Each end of a moving gantry has a drive motor and cables that need covering, and this part is the wall that wraps round them from below, outside and above. From the motor's axis and the end face of the gantry's beam, the motor reaches 98 mm outward, 40 mm down and 54 mm up with its plug, and the beam's top is 518 mm up. At assembly the beam may shift 2 mm endwise toward the cover, and the motor 2 mm up or down as its pinion is set to the rack. Flat sheets close the front and rear; they stand 193.5 mm apart inside, carry the wall and are fixed to the gantry. Glass dust settles here, and people brush past. Eighty are needed a year.

A single strip of sheet can follow the whole outline, so only the two flat end sheets have to be joined to it. I choose 1.5 mm DC01 steel, laser-cut 193.5 mm wide, folded with three bends, welded to the end sheets and then powder coated.

The wall begins 71.5 mm below the motor's axis and ends 532.5 mm above it, just over the beam. Its lower open edge stands 2.5 mm outside the beam's end. So does the edge of the front sheet, which faces the beam and keeps 0.5 mm after the largest shift. The wall itself can't touch the beam: its lower edge lies far below it, and the upper one, cut square to the sloping roof, comes 0.4 mm nearer but lies 12 mm above it.

The outer face lies 137 mm from the beam's end. That leaves 37 mm behind the motor for its cables. The lower outer corner is cut off at 40°, which still clears the motor by nearly 6 mm, or by 4 mm with the motor at its lowest. The roof slopes down toward the outside.

With its two long edges closed by welds, the thin wall needs no flanges of its own.

The part in FreeCAD (millimetres):

```python
"""End cover wall.

x runs outward from the lower open edge, 2.5 mm off the beam's end; y runs up from a line 229.5 mm above the motor's axis; z runs along the bends from the middle of the width.
"""

import math
import FreeCAD as App
import Part
from FreeCAD import Vector

THIN = 1.5
UPRIGHT_BACK = 940
BEAM_Y = 745
BEAM_L = 1456
CAP_PLAY = 2  # how far the beam may shift endwise at assembly
END_X = BEAM_L / 2 + CAP_PLAY + 0.5
END_COVER = [(END_X, 735), (800, 735), (865, 790), (865, 1302), (END_X, 1339)]  # out from the gantry's middle, up from the floor
INSERT_Z = 1036
Z = Vector(0, 0, 1)


def outline(points, radii):
    """A closed face with rounded corners."""
    corners, edges = [], []
    ring = [points[-1], *points, points[0]]
    for before, corner, after, r in zip(ring, ring[1:], ring[2:], radii):
        a, b = (before - corner).normalize(), (after - corner).normalize()
        half = a.getAngle(b) / 2
        start, end = corner + a * (r / math.tan(half)), corner + b * (r / math.tan(half))
        middle = corner + (a + b).normalize() * (r / math.sin(half) - r)
        corners.append((r, start, middle, end))
    for (r, start, middle, end), following in zip(corners, corners[1:] + corners[:1]):
        if r:
            edges.append(Part.Arc(start, middle, end).toShape())
        edges.append(Part.LineSegment(end, following[1]).toShape())
    return Part.Face(Part.Wire(edges))


def folded(points, t):
    """Section of bent sheet, which lies to the left of the points and bends to the left; the inside radius is one thickness."""
    points = [Vector(x, y, 0) for x, y in points]
    left = [Z.cross(b - a).normalize() for a, b in zip(points, points[1:])]
    mitres = [left[0], *[(a + b) * (1 / (1 + a.dot(b))) for a, b in zip(left, left[1:])], left[-1]]
    inside = [p + m * t for p, m in zip(points, mitres)]
    bends = len(points) - 2
    return outline(points + inside[::-1], [0, *[2 * t] * bends, 0, 0, *[t] * bends, 0])


def end_cover_shape():
    return [(x - END_X, z - INSERT_Z) for x, z in END_COVER]


END_COVER_D = UPRIGHT_BACK - BEAM_Y - THIN

section = folded(end_cover_shape(), THIN)
section.translate(Vector(0, 0, -END_COVER_D / 2))
wall = section.extrude(Vector(0, 0, END_COVER_D))

result = wall
Part.show(result)
```
